- Holds the hand controls of a lifting arm, between the operator's two grips.
- Datum: the middle of a steel pad, 30 wide and 100 high, with four M4 threads at 9 mm to each side and 43 up and down. Its face stands 20 mm out from a 35 mm square post, which runs on below it.
- A 25 mm handle bar runs across, its axis 37.5 mm behind the pad's face. The grips start 174 mm to each side.
- Two release buttons: 22 mm necks, 37 mm heads, bodies 30 square and 40 deep.
- Two push buttons and two selectors: 16 mm necks, bodies 22 square and 26 deep.
- The push buttons must be in reach of the thumbs.
- A loose plate closes each end, with two 3.5 mm tapping screws.
- Load: 80 N on any control.
- Gloves, dust, splashes. 50 a year.

A thumb on a button 126 mm out bends the panel over the edge of the narrow pad: 80 N x 111 mm = 8.9 N m. Flat 1.2 mm sheet would see about 330 MPa and stay bent. With its edges folded back by 20 mm the same sheet sees about 32 MPa, so the panel is a shallow tray, 328 x 112. The folds also shield part of the valve bodies.

The handle bar takes the middle of the space behind, so the controls stand in two rows. The release buttons are 36 above the middle and 58 out, and their bodies clear the bar by 8.5 mm. The push buttons are 40 up and 126 out, 48 mm inward of the grips. On the slant that is about 74 mm from the middle of a grip's end to the panel's face, and a thumb is only some 60 to 70 mm long. Even from the inner end of the grip it falls short, so this need is missed. The push buttons must move to 27 up and 144 out: that leaves about 56 mm on the slant, their bodies still clear the bar by 3.5 mm, and the tray sees about 37 MPa. The selectors are below, at 38 down and 128 out.

Laser cutting makes the holes with the blank: 22.5 and 16.3 for the necks, 4.5 for the pad's screws, 2.7 in the end folds. Powder coating finishes it.

The model, in CadQuery:

```python
"""Control panel.

z = 0 is the face that the operator sees, 1.2 in front of the pad's face. z points back to the handle bar, y up and x to the operator's left.
"""

import cadquery as cq


def corners(across, up):
    return [(i * across / 2, j * up / 2) for i in (-1, 1) for j in (-1, 1)]


CLEAR = {3: 3.4, 4: 4.5, 5: 5.5, 6: 6.6, 8: 9, 10: 11, 12: 13.5, 16: 17.5}
PANEL = (328, 112)
PANEL_SCREWS = (18, 86)
BUTTONS, PILOTS, SELECTORS = [(-58, 36), (58, 36)], [(-126, 40), (126, 40)], [(-128, -38), (128, -38)]
BUTTON_D, PILOT_D = 22, 16
END_SCREWS = [(-42, 0), (42, 0)]  # in the plates that close the panel's ends
SHEET = 1.2
DOOR_DEPTH = 20
TAPPING_HOLE = 2.7


def channel(plane, span, depth, t):
    """A sheet folded up at both edges, with an inside radius of one thickness."""
    return (
        cq.Workplane(plane)
        .moveTo(-span / 2, depth)
        .vLineTo(2 * t)
        .tangentArcPoint((2 * t, -2 * t))
        .hLineTo(span / 2 - 2 * t)
        .tangentArcPoint((2 * t, 2 * t))
        .vLineTo(depth)
        .hLine(-t)
        .vLineTo(2 * t)
        .tangentArcPoint((-t, -t))
        .hLineTo(-span / 2 + 2 * t)
        .tangentArcPoint((-t, t))
        .vLineTo(depth)
        .close()
    )


def tray(size, depth):
    """Four flanges folded up from a flat bottom."""
    ends = channel("XZ", size[0], depth, SHEET).extrude(size[1] / 2 - 2 * SHEET, both=True)
    sides = channel("YZ", size[1], depth, SHEET).extrude(size[0] / 2 - 2 * SHEET, both=True)
    return ends.union(sides)


p = tray(PANEL, DOOR_DEPTH)
for d, points in ((BUTTON_D + 0.5, BUTTONS), (PILOT_D + 0.3, PILOTS + SELECTORS), (CLEAR[4], corners(*PANEL_SCREWS))):
    p = p.cut(cq.Workplane("XY").pushPoints(points).circle(d / 2).extrude(SHEET))
p = p.cut(
    cq.Workplane("YZ", origin=(-PANEL[0] / 2, 0, DOOR_DEPTH / 2))
    .pushPoints(END_SCREWS)
    .circle(TAPPING_HOLE / 2)
    .extrude(PANEL[0])
)

result = p
```
